Inside the thin flexing cup of a robot gear, eight M6 cap screws on a 30 mm circle press the cup's boss onto the output ring with about 12.5 kN each, and this part spreads that load. Zero is the boss's inner face, which is 40 mm across with a 20 mm bore and runs out flush into a 0.45 mm diaphragm that flexes at every turn; a 19.98 mm spigot stands 2.5 mm proud of it, and six 3 mm dowels on a 26 mm circle end just below it and must not work out. The input hub turns 13.8 mm away, and the screw heads are 10 mm across and 6 high. Yearly need: 6,000.

The screw heads set the pressure. On 6.6 mm holes with a small chamfer, and with the flat under the head as small as 9.38 mm, each bears on π/4 x (9.38² - 7.2²) = 28 mm², so 12.5 kN gives up to about 440 MPa. C45 takes that without hardening, and a plain ring is quickest turned from bar and drilled.

At 42 mm across, the ring reaches 1 mm past the heads. Its edge toward the diaphragm is rounded to 1.5 mm, so flat contact ends at 39 mm, inside the boss. The flexing sheet never works against a sharp corner.

A thickness of 5 mm spreads the load between the screws and leaves the heads 2.8 mm clear of the hub. The 20 mm bore centres on the spigot. Between the screw holes the ring is solid, so it covers the ends of the dowels and shuts them in.

The part in CadQuery (millimetres):

```python
"""Clamp ring."""

import cadquery as cq

BREAK = 0.3  # small chamfer
CUP_PCD = 30
CUP_SCREWS = 8
CUP_SCREW_ANGLE = 180 / CUP_SCREWS
BOSS_BORE_D = 20
BOSS_HOLE_D = 6.6
CLAMP_D, CLAMP_T, CLAMP_EDGE_R = 42, 5, 1.5  # the round edge faces the diaphragm

ring = (
    cq.Workplane("XY")
    .circle(CLAMP_D / 2)
    .circle(BOSS_BORE_D / 2)
    .extrude(CLAMP_T)
    .faces("<Z")
    .edges(cq.selectors.RadiusNthSelector(-1))
    .fillet(CLAMP_EDGE_R)
    .faces(">Z")
    .edges()
    .chamfer(BREAK)
    .faces("<Z")
    .edges(cq.selectors.RadiusNthSelector(0))
    .chamfer(BREAK)
)

ring = (
    ring.faces(">Z")
    .workplane(origin=(0, 0, CLAMP_T))
    .polarArray(CUP_PCD / 2, CUP_SCREW_ANGLE, 360, CUP_SCREWS)
    .cskHole(BOSS_HOLE_D, BOSS_HOLE_D + 2 * BREAK, 90)
)

result = ring
```
